Each of the two thumb sticks on a toy handset needs a piece that joins the bought stick unit to the thumb cap and hides the works. Heights are from the stick's pivot.

The unit's lever is 4 mm in diameter with two flats 3 mm apart along its top 3.2 mm, and ends at 11.5 mm. It tilts 25° each way about two crossed axes. The unit itself reaches 12 mm from the axis and 2 mm high; the circuit board lies at −7 mm. The case has a square opening of 25.3 mm with 9 mm corner radii, between 11 and 12.5 mm high. The cap has a 7.2 mm bore from 21.5 to 25 mm, and is cemented on after the case is closed.

The piece must not turn on the lever or come out through the case. Only thumbs load it. Quantity: 200,000 a year.

A cover that tilts under a fixed opening should be a ball about the pivot, since it then keeps its gap. I give it a 16 mm radius and a 1.2 mm wall, moulded in ABS. At almost 32 mm across it can't pass the 25.3 mm opening, so the case keeps it in.

The skirt runs to 80° from the stem. With the stick at 25° its trailing edge is still 13.1 mm out, just beyond the opening's side at 12.65 mm. At full diagonal throw the far corner opens by almost 3 mm, which I accept.

Inside, a column reaches down over the lever. Its top 3 mm copies the lever's flats, 0.1 mm tight, so it grips and can't turn; below that the bore is round and clear.

The stem is 7 mm where the cap goes on, thicker toward the ball, and chamfered at its end. A core hole keeps it from sinking.

The part in build123d (millimetres):

```python
"""Stick dome. Built about the stick's pivot."""

import math
from build123d import *

DRAFT = 1
PRESS = 0.05
BALL_R, BALL_WALL, BALL_SKIRT, STEM_D, STEM_TOP = 16, 1.2, 80, 7, 25
LEVER_D = 4
LEVER_FLATS = 3
LEVER_TOP = 11.5


def polar(r, angle):
    return r * math.cos(math.radians(angle)), r * math.sin(math.radians(angle))


def lean(height, angle):
    return abs(height) * math.tan(math.radians(angle))


def post(d, tip, root, draft=DRAFT, mode=Mode.ADD):
    """A round boss or hole along z: d across at its tip, wider by the draft toward its root."""
    ends = (d / 2, d / 2 + lean(root - tip, draft))[::1 if root > tip else -1]
    with Locations((0, 0, (tip + root) / 2)):
        if draft:
            Cone(*ends, abs(root - tip), mode=mode)
        else:
            Cylinder(d / 2, abs(root - tip), mode=mode)


def lever_section(less=0):
    with BuildSketch() as section:
        Circle((LEVER_D - less) / 2)
        Rectangle(LEVER_D, LEVER_FLATS - less, mode=Mode.INTERSECT)
    return section.sketch


with BuildPart() as stick:
    Sphere(BALL_R)
    Sphere(BALL_R - BALL_WALL, mode=Mode.SUBTRACT)
    split(bisect_by=Plane.XY.offset(polar(BALL_R, BALL_SKIRT)[0]))
    post(STEM_D - 0.5, 5.2, BALL_R - 0.8)
    post(STEM_D, STEM_TOP - 3.5, BALL_R - 1, 3)
    post(STEM_D, STEM_TOP - 0.5, STEM_TOP - 3.5, 0)
    post(STEM_D - 2 * lean(0.5, 30), STEM_TOP, STEM_TOP - 0.5, 30)
    extrude(lever_section(2 * PRESS).moved(Pos(0, 0, LEVER_TOP - 3)), 3, mode=Mode.SUBTRACT)
    post(LEVER_D + 0.1, LEVER_TOP - 3, 5, mode=Mode.SUBTRACT)
    post(STEM_D - 3.2, BALL_R - 2, STEM_TOP, 0.5, Mode.SUBTRACT)

result = stick.part
```
